Design the foot that holds an upright 50 mm aluminium tube on the 5 mm deck of an indoor robot, 50 a year. Taking the deck's top face as zero, the deck has a 46.3 mm centre hole and four 6.6 mm holes on a 90 mm circle, at 45° to straight ahead; the tube stands with its end 7 mm up, needs 2 mm of height adjustment either way before it is fixed, must not turn, and has an opening on its right side, 30 mm up, for a cable bundle in a 20 mm rubber grip. A sideways push of 43 N acts 950 mm up, and once the robot is closed, tools reach the foot only from the rear.

A tube that is loose in its foot would sway at the top, so the socket has to guide it over a good length and then grip it. I bore it 50.2 mm, 100 deep. The upper end is a pinch clamp: a cross slit 78 mm up frees two jaws, an upright slit parts them, and an M6 screw draws them shut. An M5 screw 68 mm up enters a slot in the tube and stops it turning while its height is set. Both screws face the rear.

The body is turned from 6061-T6 bar, 76 mm across and 105 high, on a 110 × 12 mm flange with four M6 threads. A 46 mm pilot, 3 long, centres it in the deck.

The push makes 43 × 0.95 = 41 N m at the deck. Tipping about the flange's edge, that pulls each of the two far screws with about 220 N, which M6 takes easily. The cable opening is a 20 mm cross hole.

The part in build123d (millimetres):

```python
"""Mast socket. Both of its screws face the rear, which is -Y."""

from math import cos, radians, sin
from build123d import *

SOCKET_D, SOCKET_H, SOCKET_DEEP, SOCKET_BORE, SOCKET_WAY = 76, 105, 100, 50.2, 40
SOCKET_FLANGE_D, SOCKET_FLANGE_T, SOCKET_PCD, SOCKET_PILOT, SOCKET_PILOT_L = 110, 12, 90, 46, 3
WAY_D = 20
WAY_H = 30
PIN_H = 68
PIN_FLAT = 36
PINCH_X, PINCH_H, PINCH_FLAT, PINCH_W, PINCH_THREAD = 31.5, 93, 10, 14, 12
SLIT_W, SLIT_R, SLIT_REACH, CROSS_H = 2, 31.5, 52.5, 78  # width and radius of the saw, its distance from the axis, and the cross slit
CLEAR = {3: 3.4, 4: 4.5, 5: 5.5, 6: 6.6}
PITCH = {3: 0.5, 4: 0.7, 5: 0.8, 6: 1, 10: 1.5}
UP = (Align.CENTER, Align.CENTER, Align.MIN)


def polar(centre, radius, angle):
    return centre[0] + radius * cos(radians(angle)), centre[1] + radius * sin(radians(angle))


def circle_of(diameter, count, start=45):
    return [polar((0, 0), diameter / 2, start + 360 * k / count) for k in range(count)]


SOCKET_SCREWS = circle_of(SOCKET_PCD, 4)


def radial(bearing, radius, z):
    """A place round the tube's axis: Z points out, Y down."""
    return Rot(0, 0, bearing) * Pos(0, radius, z) * Rot(-90, 0, 0)


def round_bar(diameter, start, end, mode=Mode.ADD):
    with Locations((0, 0, min(start, end))):
        Cylinder(diameter / 2, abs(end - start), align=UP, mode=mode)


def bore(diameter, start, end):
    round_bar(diameter, start, end, Mode.SUBTRACT)


def blind_thread(size, depth):
    """A tapped hole down from the current places, drilled three pitches deeper."""
    bore(size, 0, -depth)
    bore(size - PITCH[size], 0, -depth - 3 * PITCH[size])


def rims(builder, *wanted):
    """The round edges on the Z axis with these (diameter, z)."""
    circles = builder.edges().filter_by(GeomType.CIRCLE)
    return [e for e in circles for d, z in wanted if abs(2 * e.radius - d) < 0.01 and (e.arc_center - Vector(0, 0, z)).length < 0.01]


with BuildPart() as socket:
    round_bar(SOCKET_FLANGE_D, 0, SOCKET_FLANGE_T)
    round_bar(SOCKET_D, 0, SOCKET_H)
    round_bar(SOCKET_PILOT, -SOCKET_PILOT_L, 0)
    bore(SOCKET_BORE, SOCKET_H - SOCKET_DEEP, SOCKET_H)
    Hole(SOCKET_WAY / 2)
    chamfer(rims(socket, (SOCKET_BORE, SOCKET_H), (SOCKET_D, SOCKET_H), (SOCKET_FLANGE_D, SOCKET_FLANGE_T), (SOCKET_PILOT, -SOCKET_PILOT_L)), 1)
    with Locations(*SOCKET_SCREWS):
        bore(6, 0, SOCKET_FLANGE_T)
    with Locations(radial(-90, 0, WAY_H)):
        bore(WAY_D, 0, SOCKET_D)
    with Locations(radial(180, 0, PIN_H)):
        bore(5, 0, SOCKET_D)
        bore(12, PIN_FLAT, SOCKET_D)

    # Pinch clamp: a cross slit frees two jaws, an upright slit parts them, and a screw whose head sits in a notch draws them shut
    with BuildSketch(Plane.XY.offset(CROSS_H)):
        SlotArc(Edge.make_three_point_arc((0, -SLIT_REACH), (SLIT_REACH, 0), (0, SLIT_REACH)), 2 * SLIT_R)
    extrude(amount=SLIT_W, mode=Mode.SUBTRACT)
    with BuildSketch(Plane.XZ):
        SlotArc(Edge.make_line((SLIT_REACH, PINCH_H), (SLIT_REACH, 2 * SOCKET_H)), 2 * SLIT_R)
    extrude(amount=SLIT_W / 2, both=True, mode=Mode.SUBTRACT)
    with BuildSketch(Plane.XZ.offset(PINCH_FLAT)):
        SlotArc(Edge.make_line((PINCH_X, PINCH_H), (SOCKET_D, PINCH_H)), PINCH_W)
    extrude(amount=SOCKET_D, mode=Mode.SUBTRACT)
    with Locations(Pos(PINCH_X, 0, 0) * radial(180, 0, PINCH_H)):
        bore(CLEAR[6], 0, SOCKET_D)
        blind_thread(6, PINCH_THREAD)

result = socket.part
```
